The rear of a robot joint, with its electronics, needs a cover that technicians can take off. The joint's barrel is Ø102 mm, and its rim is cut 15° off square; take the point where the axis meets that rim plane as datum. Four threaded M3 pillars, hexagons of 5.5 mm across flats, stand on Ø84, at 45° to the tilt direction, with their tops 18 mm above the datum. Inside, a Ø66 circuit board with its leads and screws reaches 20.2 mm. A soft seal lies between the two rims and wants a gap of 1.4 mm. People wipe the arm with wet cloths and may bump it. 2,000 covers a year.

A thin shell with pockets, in thousands a year, is a job for injection moulding. PC-ABS is tough enough for knocks and takes paint.

The wall is 2 mm with 1° of draft. The top stands 25 mm above the datum and its inside at 23, almost 3 mm clear of the board's screws. A 5 mm radius rounds the top edge.

The screws sit in four pockets, 5 mm deep, whose floors rest straight on the pillars. The screws therefore clamp solid plastic on metal, and the seal's gap stays at 1.4 mm as long as they don't crush the plastic. It bears on 17 mm² of each pillar and yields at about 50 MPa, or 850 N. So the screws get 0.3 N m beyond the drag of their threads, which pulls with some 500 N. The pockets are 7.4 mm wide at their floor, for a 7 mm sealing washer, and run out through the side, so they draw from the mould with the rest.

Round the rim runs a bead that stands out 0.8 mm past the barrel, which is 1 to 1.5 mm from the cap's drafted side, and is 2.5 mm high. It widens the seal's seat on the cap from about 2 to 3.3 mm, of which about 2.5 mm lies over the barrel's rim.

CAD program (CadQuery, mm):

```python
"""Large cap. z = 0 is the axis of the joint's branch; the datum, where the barrel's axis meets the rim plane, is at z = 40.3, and the rim rises toward +x."""

import math
import cadquery as cq

SLANT, CAP_DEPTH, CAP_WALL, CAP_ROUND, DRAFT = 15, 25, 2, 5, 1
BEAD_OUT = 0.8
BEAD_H = 2.5
GASKET_GAP = 1.4
NOTCH_W = 7.4
NOTCH_DEPTH = 5
SCREW_HOLE = 3.4  # M3
D = 102  # barrel
R = D / 2
CAP_PCD = 84
TOP = 65.3


def tan(a):
    return math.tan(math.radians(a))


def rim(offset):
    """Workplane parallel to the slanted rim plane."""
    a = math.radians(SLANT)
    plane = cq.Plane(
        origin=(0, 0, TOP - CAP_DEPTH),
        xDir=(math.cos(a), 0, math.sin(a)),
        normal=(-math.sin(a), 0, math.cos(a)),
    )
    return cq.Workplane(plane).workplane(offset=offset)


def drafted(low, r_low, top, r_top, rounding):
    """A round piece with drafted sides and a rounded top edge."""
    return (
        cq.Workplane("XZ")
        .polyline([(0, low), (r_low, low), (r_top, top), (0, top)])
        .close()
        .revolve(360, (0, 0, 0), (0, 1, 0))
        .faces(">Z")
        .edges()
        .fillet(rounding)
    )


def notches(width, z):
    """Round-ended slots that run outward from their centre on the bolt circle."""
    return (
        cq.Workplane("XY", origin=(0, 0, z))
        .polarArray(CAP_PCD / 2 + 15, 45, 360, 4)
        .slot2D(30 + width, width)
        .extrude(NOTCH_DEPTH + 1, taper=-DRAFT)
    )


low = TOP - 2 * CAP_DEPTH

bead = (
    cq.Workplane("XY", origin=(0, 0, low))
    .circle(R + BEAD_OUT)
    .extrude(2 * CAP_DEPTH)
    .cut(rim(GASKET_GAP + BEAD_H).rect(2 * D, 2 * D).extrude(2 * CAP_DEPTH))
    .edges("%ELLIPSE")
    .fillet(BEAD_OUT)
)

screw_holes = (
    cq.Workplane("XY", origin=(0, 0, TOP))
    .polarArray(CAP_PCD / 2, 45, 360, 4)
    .circle(SCREW_HOLE / 2)
    .extrude(-(NOTCH_DEPTH + CAP_WALL))
)

# The cap as a solid, with its bead, running on below the rim.
outside = (
    drafted(low, R, TOP, R - 2 * CAP_DEPTH * tan(DRAFT), CAP_ROUND)
    .union(bead)
    .cut(notches(NOTCH_W, TOP - NOTCH_DEPTH))
    .cut(screw_holes)
)

# The room under the cap, less the bosses round its screw pockets.
r = R - CAP_WALL
inside = drafted(
    low - 5,
    r + 5 * tan(DRAFT),
    TOP - CAP_WALL,
    r - (2 * CAP_DEPTH - CAP_WALL) * tan(DRAFT),
    CAP_ROUND - CAP_WALL,
).cut(notches(NOTCH_W + 3, TOP - NOTCH_DEPTH - CAP_WALL))

result = (
    outside
    .cut(rim(GASKET_GAP).rect(2 * D, 2 * D).extrude(-2 * CAP_DEPTH))
    .cut(inside)
)
```
